Water and debris enter a suction pool cleaner through its floor plate at 1.4 L/s, and this nozzle must turn them into a jet of about 2.6 m/s against the rear vanes of a turbine, yet let through the odd stone that is larger than its mouth. From the inlet's centre and the plate's top face, the turbine's axis lies 33.5 mm forward and 68 mm up, and its rotor is 91.6 mm across. The plate has an oval recess, 38.8 mm long, 44.8 mm wide and 1.7 mm deep, round an opening of 28.9 x 34.9 mm; the body closes down on it with an opening of 32.4 x 38.4 mm. Above that, the throat is 45 mm wide. The water is chlorinated or salt, and 20,000 are needed a year.

A jet of 2.6 m/s from 1.4 L/s asks for about 540 mm² of mouth. An oval hole of 21.4 x 29.4 mm with round corners gives that.

A stiff nozzle would hold a stone that is larger than this, so I press it in silicone, with a wall of 1.7 to 1.8 mm from foot to mouth that can stretch and close again. Silicone also stands pool water.

The outside tapers from 32 x 38 to 25 x 33 mm over a height of 24 mm. That brings the mouth's front edge just under 3 mm from the vane tips, close enough to aim at them without touching.

A flange of 38 x 44 mm holds it. It is 2 mm thick in a recess of 1.7 mm, so the body squeezes it by 0.3 mm, which seals it and keeps it in place without a fastener.

CAD program (CadQuery, mm):

```python
"""Inlet nozzle."""

import cadquery as cq

THIN = 2.0
BASE_TOP = 51
INLET = (32, 38, 14)
NOZZLE, NOZZLE_TOP, NOZZLE_FLANGE = (25, 33, 12), 75, 3


def oval(size, inset=0.0, z=0):
    """A sketch of a rounded rectangle (width, depth, radius), drawn in by inset."""
    width, depth, radius = size
    sketch = cq.Sketch().rect(width - 2 * inset, depth - 2 * inset).vertices().fillet(radius - inset).reset()
    return sketch.moved(cq.Location(cq.Vector(0, 0, z)))


def make_nozzle():
    """Aims the stream at the rear vanes, and stretches to pass stones."""
    height = NOZZLE_TOP - BASE_TOP
    flange = cq.Workplane("XY").placeSketch(oval(INLET, -NOZZLE_FLANGE)).extrude(-THIN)
    body = cq.Workplane("XY").placeSketch(oval(INLET), oval(NOZZLE, z=height)).loft(ruled=True)
    bore = cq.Workplane("XY").placeSketch(oval(INLET, 1.5, -THIN), oval(NOZZLE, 1.8, height)).loft(ruled=True)
    return flange.union(body).cut(bore)


result = make_nozzle()
```
